- Job: takes power from a 40-tooth gear in a lathe's driven tool holder and turns a short upright shaft with a bevel pinion at its foot.
- Datum: the top face of the ball bearing under the gear, heights upward.
- Mate: module 1.25, 20°, 8 mm wide at 4.5 to 12.5, centre distance 40 mm. It comes down into mesh from above.
- Shaft: 10 mm with two flats 8.5 mm apart.
- Lower bearing: inner ring 10 mm bore, 15 mm outside; the gear must hold it down. A fixed lip round it leaves a 22 mm opening up to height 3.
- Upper bearing: 8 mm bore, inner ring at 13.5, over a 1 mm shim.
- Room: 34 mm across from 3.5 up; two screw heads come within 17 mm of the axis.
- Load: 10.8 Nm at 8,300 rpm, in grease; 0.08 mm backlash.
- Quantity: 300 a year.

A centre distance of 40 mm at module 1.25 asks for 64 teeth in the pair, so this gear has 24. Its tips are 32.5 mm across. That clears the wall and the screw heads by 0.75 mm.

I hob it from 16MnCr5 and case harden it, because 24 teeth meet the load more often than the mate's 40. The flanks are finished after hardening to keep the backlash.

A 14.5 mm hub, 4.5 mm long, reaches down through the 22 mm opening. It presses on the lower bearing's inner ring and stays inside that ring's 15 mm edge, so it can't rub on the seal. The top face carries the shim for the upper bearing.

Two flats in the bore pass the torque without a keyway, which would thin the hub. The upper tips have a 0.8 mm chamfer to guide the mate in.

The model, in build123d:

```python
"""Offset gear. The lower bearing's top face, height 0 in the brief, lies at z = 48; z also runs upward."""

from math import acos, copysign, cos, degrees, pi, radians, tan
from build123d import *

FACE = 86
SPUR_MODULE = 1.25
OFFSET_TEETH = 24
SPUR_Z = 52.5
SPUR_W = 8
SPUR_PRESSURE = 20
BACKLASH = 0.08
TOOTH_CHAMFER = 0.8
OFFSET_SEAT = (10, 8.5)
B6000 = (10, 26, 8)
NK1816 = (18, 26, 16, 2.5)
PINION_BRG = 24
THRUST_SHOULDER = 14.5
THRUST_BRG = PINION_BRG + NK1816[2]
EAR_Z = THRUST_BRG + B6000[2]
COUPLING_TOP = FACE + 59
CUT = Mode.SUBTRACT


def turned(outline):
    with BuildPart() as body:
        with BuildSketch(Plane.XZ):
            Polygon(*[(d / 2, z) for d, z in outline], align=None)
        revolve(axis=Axis.Z)
    return body.part


def solid(outline):
    return turned([(0, outline[0][1]), *outline, (0, outline[-1][1])])


def flatted_bore(seat):
    with BuildSketch() as hole:
        Circle(seat[0] / 2)
        Rectangle(seat[1], seat[0], mode=Mode.INTERSECT)
    extrude(hole.sketch, amount=COUPLING_TOP, mode=CUT)


def spur_outline(teeth, start):
    """Involute teeth; the first lies at the angle start."""
    pitch = SPUR_MODULE * teeth / 2
    base, root, tip = pitch * cos(radians(SPUR_PRESSURE)), pitch - 1.25 * SPUR_MODULE, pitch + SPUR_MODULE

    def involute(r):
        angle = acos(min(1, base / r))
        return tan(angle) - angle

    def flank(r, side, tooth):
        half = (pi * SPUR_MODULE - BACKLASH) / 4 / pitch + involute(pitch) - involute(r)
        return Vector(r, 0).rotate(Axis.Z, start + 360 * tooth / teeth + side * degrees(half))

    radii = [root + (tip - root) * k / 6 for k in range(7)]
    with BuildSketch() as outline:
        with BuildLine():
            for n in range(teeth):
                Spline([flank(r, -1, n) for r in radii])
                RadiusArc(flank(tip, -1, n), flank(tip, 1, n), -tip)
                Spline([flank(r, 1, n) for r in radii])
                RadiusArc(flank(root, 1, n), flank(root, -1, n + 1), -root)
        make_face()
    return outline.sketch


def spur_blank(teeth, entry, back):
    """The tips are chamfered at the end that slides into mesh."""
    tip = SPUR_MODULE * (teeth + 2)
    return [(tip - 2 * TOOTH_CHAMFER, entry), (tip, entry + copysign(TOOTH_CHAMFER, back - entry)), (tip, back)]


def spur_teeth(teeth, start, blank):
    (d, entry), (tip, full), _ = blank
    extrude(Pos(0, 0, SPUR_Z) * spur_outline(teeth, start), amount=SPUR_W)
    add(turned([(d, entry), (2 * tip - d, 2 * full - entry), (2 * tip - d, entry)]), mode=CUT)


OFFSET_RIM = spur_blank(OFFSET_TEETH, SPUR_Z + SPUR_W, SPUR_Z)

with BuildPart() as gear:
    spur_teeth(OFFSET_TEETH, 180 / OFFSET_TEETH, OFFSET_RIM)
    add(solid([(THRUST_SHOULDER, EAR_Z), (THRUST_SHOULDER, SPUR_Z)]))
    flatted_bore(OFFSET_SEAT)

result = gear.part
```
